- Carries a satellite positioning module, 12 × 17 × 4.6 mm and 2.2 g, with a free view of the sky at the tail of a drone.
- Datum: the line between two 5.5 mm pillars, 38.4 mm apart; z = 0 is the top of another holder on the same pillars, y runs to the rear.
- A plate closes the pillars off at z 6.3. Above it, plates and rubber bushes fill the space back to y 9.5.
- Battery leads run to the rear beneath, out to 11.3 mm from the centre. They end in a plug 30 mm wide that starts at y 16 and reaches up to z 3.3.
- The module must lie at least 15 mm above the plug, away from its current.
- Loads: wind, vibration and a careless hand.
- 200 a year.

The pillars are the only fixing, but the space above them is taken. The part therefore goes back first and then up. Two collars, 6 mm high, reach rearward to an arch that stands at y 11 to 14.6, behind the plates and just ahead of the plug.

The arch's feet leave 27.4 mm between them, so the leads pass with over 2 mm on each side. Its legs are 3.6 mm thick and lean inward to a shelf at z 20, which puts the module 16.7 mm above the plug. The shelf is 14 × 19 mm, 1 mm more than the module all round, and 1.6 mm thick. A thin rib underneath supports its overhang.

I print it in PA12: the module weighs almost nothing, and 200 a year is too few for a mould. The collars are reamed to 5.45 mm for a light grip, and each has a 0.8 mm slit so that it slides on by hand.

The part in CadQuery (millimetres):

```python
"""GPS holder."""

import math
import cadquery as cq

STANDOFF_H = 20
STANDOFF_X = 19.2
COLLAR_OD = 8
COLLAR_BORE = 5.45
LEAD_IN = 0.3
SLIT = 0.8  # slit collars spring open under a finger's force
GPS, GPS_AT, GPS_SHELF_T = (12, 17, 4.6), (20.5, 20), 1.6  # behind the tail standoffs and above the collars' foot
GPS_COLLAR_H, GPS_ARCH_X, GPS_ARCH_T = 6, 15.5, 3.6
SIDES = (-1, 1)


def link(a, b, height):
    """A plate round two lobes (x, y, radius), with straight tangent sides."""
    dx, dy = b[0] - a[0], b[1] - a[1]
    way = math.atan2(dy, dx)
    spread = math.acos((a[2] - b[2]) / math.hypot(dx, dy))

    def on(lobe, angle):
        x, y, radius = lobe
        return x + radius * math.cos(angle), y + radius * math.sin(angle)

    return (
        cq.Workplane("XY")
        .moveTo(*on(a, way + spread))
        .threePointArc(on(a, way + math.pi), on(a, way - spread))
        .lineTo(*on(b, way - spread))
        .threePointArc(on(b, way), on(b, way + spread))
        .close()
        .extrude(height)
    )


def symmetric(half):
    return half + [(-x, y) for x, y in half[::-1]]


def standoff_bore(x, slit_at):
    """The bore of a collar that is pushed down over a standoff, with its lead-in and its slit."""
    r = COLLAR_BORE / 2
    bore = (
        cq.Workplane("XZ")
        .polyline([(0, 0), (r + LEAD_IN, 0), (r, LEAD_IN), (r, STANDOFF_H), (0, STANDOFF_H)])
        .close()
        .revolve(360, (0, 0), (0, 1))
    )
    slit = (
        cq.Workplane("XY")
        .box(COLLAR_OD / 2 + 0.5, SLIT, STANDOFF_H, centered=(False, True, False))
        .rotate((0, 0, 0), (0, 0, 1), slit_at)
    )
    return bore.union(slit).translate((x, 0, 0))


# Two collars on the tail standoffs carry an arch, whose shelf stands high above the battery leads
(w, l, _), (y, z), t = GPS, GPS_AT, GPS_ARCH_T
front, shelf, outer = y - l / 2 - 1, w / 2 + 1, GPS_ARCH_X + t / 2

arch = (
    cq.Workplane("XZ", origin=(0, front, 0))
    .polyline(symmetric([(outer, 0), (outer, GPS_COLLAR_H + 2), (shelf, z)]))
    .close()
    .extrude(-t)
    .edges("|Y")
    .edges("not (<Z or >Z)")
    .fillet(4)
)
opening = (
    cq.Workplane("XZ", origin=(0, front, 0))
    .polyline(symmetric([(outer - t, 0), (outer - t, GPS_COLLAR_H + 1), (shelf - 1.5, z - t)]))
    .close()
    .extrude(-t)
    .edges("|Y")
    .edges("not <Z")
    .fillet(2)
)
holder = arch.cut(opening)

for side in SIDES:
    collar = link(
        (side * STANDOFF_X, 0, COLLAR_OD / 2),
        (side * GPS_ARCH_X, front + t / 2, t / 2 - 0.1),
        GPS_COLLAR_H,
    )
    holder = holder.union(collar.cut(standoff_bore(side * STANDOFF_X, 90 - side * 90)))

holder = holder.union(
    cq.Workplane("XY", origin=(0, y, z - GPS_SHELF_T))
    .box(2 * shelf, l + 2, GPS_SHELF_T, centered=(True, True, False))
)
rib = (
    cq.Workplane("YZ")
    .polyline([(front + t, z - t), (y + l / 2, z - GPS_SHELF_T), (front + t, z - GPS_SHELF_T)])
    .close()
    .extrude(1, both=True)
)

result = holder.union(rib)
```
